This is the left half of the lifting surface of a 48 g toy dart. It carries 0.24 N in level flight at about 9 m/s and may weigh 9 g.

Take x forward from the trailing edge and u outward along the wing from the middle plane.
- Root: bonded to an upright spine, the keel, 0.22 mm thick, over the 7.7 mm below the root line, back to front (x = 0 to 341.5). Jig pins of 3 mm pass at x = 197 and 272, 4.6 below that line. The keel's tail slopes forward by 5 mm over the 7.7; its lower edge rises forward at 7.7 degrees from a corner at x = 93, 40.1 below the root line, and the flange must not stand out past either. The wing rises outward at 17.5 degrees.
- Propeller: 51 mm across, 2.6 deep, at x = 68.5, u = 44, axis 4.3 below the underside.
- Motor housing underneath: 2.8 mm pegs at x = 84.5 and 112.7, u = 44; a grommet for a 4.6 mm hole at x = 100.
- Camera pod, round the keel: its plug and leads rise into the groove between the two wings' root bends through a 7 x 6 mm opening at x = 246, centred 0.6 below the root line. A 3.5 mm socket for its rear pin crosses the flange at x = 203.7, 7.6 below that line.
- Tip: within 100 mm of the middle plane.

The balance point is 14 mm ahead of the neutral point, so the wing must hold the nose up by itself. Outdoor use; 3,840 a year.

A thin surface under 9 g has to get its stiffness from fibre and folds. One 0.22 mm ply of carbon twill in polycarbonate makes a wing of about 7.7 g. Plain polycarbonate of the same stiffness would weigh over twice that. The blank is die-cut flat with all its openings, then folded hot in one pressing.

- A 4 mm root bend leads into the bonding flange and sets the 17.5 degrees.
- The tip curls up by 5 mm on a 12 mm radius, which stiffens the free edge. It ends 89 mm from the middle plane.
- The leading edge sweeps at 72 degrees to a slender front end.
- The propeller cuts the skin over 50 mm. A 59 x 7 mm slot leaves 4 mm at each end.
- One peg hole is round and the other a slot, so the housing's length can vary.
- The last 15 mm of chord is set up by 3.5 degrees to hold the nose up. A knife cut at each end frees this strip from the root bend and the curl.

CAD program (FreeCAD, mm):

```python
"""Left wing.

x runs forward from the trailing edge, y to the left from the middle plane, z up from the keel's lowest corner, 40.1 below the root line.
"""

import math

import FreeCAD as App
import Part
from FreeCAD import Vector

WING_T = KEEL_T = 0.22
TRIM_CHORD, TRIM_ANGLE, TRIM_R = 15, 3.5, 30  # the trailing edge is set up by 0.9
TRIM_US, TRIM_SLIT = (5, 83.5), 0.05  # a knife cut at each end frees it from the root bend and the tip's curl
DIHEDRAL, SWEEP, WING_APEX = 17.5, 72.2, 362.5
ROOT_R, ROOT_Z, FLANGE_Z = 4, 40.1, 32.4  # root bend, where it starts, and the flange's lower edge
CURL_U, CURL_R, CURL_ANGLE, CURL_LEG = 85, 12, 50, 0.8  # upturned tip; u runs outward along the wing
WINGLET_X, WINGLET_RAKE, TIP_CORNER_R = 77, 2, 9
FRAME_FRONT, FLANGE_RAKE = 341.5, 5
KEEL_CORNER_X = 93
KEEL_RISE = 7.7
SLOT_X, SLOT_LENGTH, SLOT_WIDTH = 68.5, 59, 7
MOTOR_U = 44
MOTOR_X = 74.5
PEG_XS, PANEL_HOLE_D, PEG_SLOT = (10, 38.2), 3, 3.8  # from the motor's rear face, at MOTOR_X; the front peg stands in a slot
WIRE_HOLE_X, WIRE_HOLE_D = 25.5, 4.6  # the plug of the motor's leads passes through
DUCT_AT, DUCT_SIZE, DUCT_R = (246, 39.5), (7, 6), 1  # the pod's plug and leads pass through it into the groove
JIG_XS, JIG_Z = (197, 272), 35.5  # a hole and a slot through both flanges and the keel take the pins of the bonding jig; the pod covers them
POD_AT = (230, 0, 12)
POD_PINS = [(29, 17.5), (-26.3, 20.5)]
PIN_HOLE_D = 4.3


def sin(degrees):
    return math.sin(math.radians(degrees))


def cos(degrees):
    return math.cos(math.radians(degrees))


def tan(degrees):
    return math.tan(math.radians(degrees))


FLANGE_Y = KEEL_T / 2 + WING_T
ROOT_Y = FLANGE_Y + ROOT_R
WING_Z = ROOT_Z + ROOT_R / cos(DIHEDRAL) - ROOT_Y * tan(DIHEDRAL)
TIP_U = CURL_U + (CURL_R + WING_T) * sin(CURL_ANGLE) + CURL_LEG * cos(CURL_ANGLE)


def wing_plane(side):
    """The underside of the left (1) or right (-1) wing; z points up."""
    return App.Placement(Vector(0, 0, WING_Z), App.Rotation(Vector(1, 0, 0), side * DIHEDRAL))


def keel_edge(x):
    return (x - KEEL_CORNER_X) * tan(KEEL_RISE)


def wing_line(depth):
    """(y, z) along the left wing's section, depth above its underside: flange, root bend, tip curl and leg."""
    root = [(ROOT_Y - (ROOT_R + depth) * cos(a), ROOT_Z + (ROOT_R + depth) * sin(a)) for a in (0, 45, 90 - DIHEDRAL)]
    centre, r = wing_plane(1).multVec(Vector(0, CURL_U, CURL_R + WING_T)), CURL_R + WING_T - depth
    curl = [(centre.y + r * sin(DIHEDRAL + a), centre.z - r * cos(DIHEDRAL + a)) for a in (0, CURL_ANGLE / 2, CURL_ANGLE)]
    leg = (curl[2][0] + CURL_LEG * cos(DIHEDRAL + CURL_ANGLE), curl[2][1] + CURL_LEG * sin(DIHEDRAL + CURL_ANGLE))
    return [(root[0][0], FLANGE_Z), *root, *curl, leg]


def leading_edge(x):
    return (WING_APEX - x) / tan(SWEEP)


def trim_line(depth):
    """(x, height) along the set trailing edge, depth above its underside: the bend's start, middle and end, and the edge."""
    r, leg = TRIM_R + WING_T - depth, TRIM_CHORD - math.radians(TRIM_ANGLE) * (TRIM_R + WING_T / 2)
    bend = [(TRIM_CHORD - r * sin(a), TRIM_R + WING_T - r * cos(a)) for a in (0, TRIM_ANGLE / 2, TRIM_ANGLE)]
    return [*bend, (bend[2][0] - leg * cos(TRIM_ANGLE), bend[2][1] + leg * sin(TRIM_ANGLE))]


def line(a, b):
    return Part.LineSegment(a, b).toShape()


def arc(a, b, c):
    return Part.Arc(a, b, c).toShape()


def make_face(edges):
    return Part.Face(Part.Wire(edges))


def extrude_both(face, amount):
    return face.translated(Vector(0, 0, -amount)).extrude(Vector(0, 0, 2 * amount))


def polygon(points, amount):
    corners = [Vector(x, y, 0) for x, y in points]
    return extrude_both(Part.Face(Part.makePolygon(corners + corners[:1])), amount)


def hole(x, y, diameter, amount):
    return Part.makeCylinder(diameter / 2, 2 * amount, Vector(x, y, -amount))


def slot(length, width, amount):
    """A slot along x, centred on the origin."""
    a, r = (length - width) / 2, width / 2
    return extrude_both(make_face([
        line(Vector(-a, -r, 0), Vector(a, -r, 0)),
        arc(Vector(a, -r, 0), Vector(a + r, 0, 0), Vector(a, r, 0)),
        line(Vector(a, r, 0), Vector(-a, r, 0)),
        arc(Vector(-a, r, 0), Vector(-a - r, 0, 0), Vector(-a, -r, 0)),
    ]), amount)


def wing_openings(amount):
    """The propeller's slot and the holes for the drive, in x and u."""
    propeller = slot(SLOT_LENGTH, SLOT_WIDTH, amount).rotated(Vector(0, 0, 0), Vector(0, 0, 1), 90)
    openings = [propeller.translated(Vector(SLOT_X, MOTOR_U, 0))]
    for x, size in ((PEG_XS[0], PANEL_HOLE_D), (WIRE_HOLE_X, WIRE_HOLE_D)):
        openings.append(hole(MOTOR_X + x, MOTOR_U, size, amount))
    openings.append(slot(PEG_SLOT, PANEL_HOLE_D, amount).translated(Vector(MOTOR_X + PEG_XS[1], MOTOR_U, 0)))
    return openings


def flange_openings(amount):
    """The duct, the jig holes and room for the pod's rear pin, in x and z."""
    duct = Part.makeBox(*DUCT_SIZE, 2 * amount,
                        Vector(DUCT_AT[0] - DUCT_SIZE[0] / 2, DUCT_AT[1] - DUCT_SIZE[1] / 2, -amount))
    duct = duct.makeFillet(DUCT_R, [e for e in duct.Edges if e.BoundBox.ZLength > amount])
    return [
        duct,
        hole(JIG_XS[0], JIG_Z, PANEL_HOLE_D, amount),
        slot(PEG_SLOT, PANEL_HOLE_D, amount).translated(Vector(JIG_XS[1], JIG_Z, 0)),
        hole(POD_AT[0] + POD_PINS[1][0], POD_AT[2] + POD_PINS[1][1], PIN_HOLE_D, amount),
    ]


def make_left_wing():
    to_wing = wing_plane(1).toMatrix()

    under, over = [[Vector(0, y, z) for y, z in wing_line(depth)] for depth in (0, WING_T)]
    edges = []
    for p, end in ((under, over[7]), (over[::-1], under[0])):
        edges += [line(p[0], p[1]), arc(*p[1:4]), line(p[3], p[4]), arc(*p[4:7]), line(p[6], p[7]), line(p[7], end)]
    wing = make_face(edges).extrude(Vector(FRAME_FRONT, 0, 0))

    tip, r = TIP_U + 0.1, TIP_CORNER_R
    outline = [Vector(x, u, 0) for x, u in (
        (0, tip - r), (0, -9), (FRAME_FRONT, -9), (FRAME_FRONT, leading_edge(FRAME_FRONT)),
        (WINGLET_X, leading_edge(WINGLET_X)), (WINGLET_X - WINGLET_RAKE, tip), (r, tip))]
    edges = [line(a, b) for a, b in zip(outline, outline[1:])]
    edges.append(arc(outline[-1], Vector(r - r * cos(45), tip - r + r * sin(45), 0), outline[0]))
    plan = extrude_both(make_face(edges), 15)
    for opening in wing_openings(15):
        plan = plan.cut(opening)
    plan = plan.cut(Part.makeBox(TRIM_CHORD + 1, TRIM_US[1] - TRIM_US[0] + 2 * TRIM_SLIT, 30,
                                 Vector(0, TRIM_US[0] - TRIM_SLIT, -15)))
    wing = wing.common(plan.transformed(to_wing))

    under, over = [[Vector(x, TRIM_US[0], h) for x, h in trim_line(depth)] for depth in (0, WING_T)]
    front = [Vector(TRIM_CHORD + 1, TRIM_US[0], h) for h in (0, WING_T)]
    trim = make_face([
        arc(*under[:3]),
        line(under[2], under[3]),
        line(under[3], over[3]),
        line(over[3], over[2]),
        arc(over[2], over[1], over[0]),
        line(over[0], front[1]),
        line(front[1], front[0]),
        line(front[0], under[0]),
    ]).extrude(Vector(0, TRIM_US[1] - TRIM_US[0], 0))
    wing = wing.fuse(trim.transformed(to_wing)).removeSplitter()

    # the flange's ends follow the keel
    cuts = [
        polygon([(0, ROOT_Z), (0, FLANGE_Z), (FLANGE_RAKE, FLANGE_Z)], 2),
        polygon([(KEEL_CORNER_X, 0), (FRAME_FRONT, 0), (FRAME_FRONT, keel_edge(FRAME_FRONT))], 2),
        *flange_openings(2),
    ]
    for tool in cuts:
        wing = wing.cut(tool.rotated(Vector(0, 0, 0), Vector(1, 0, 0), 90))
    return wing.removeSplitter()


result = make_left_wing()
Part.show(result)
```
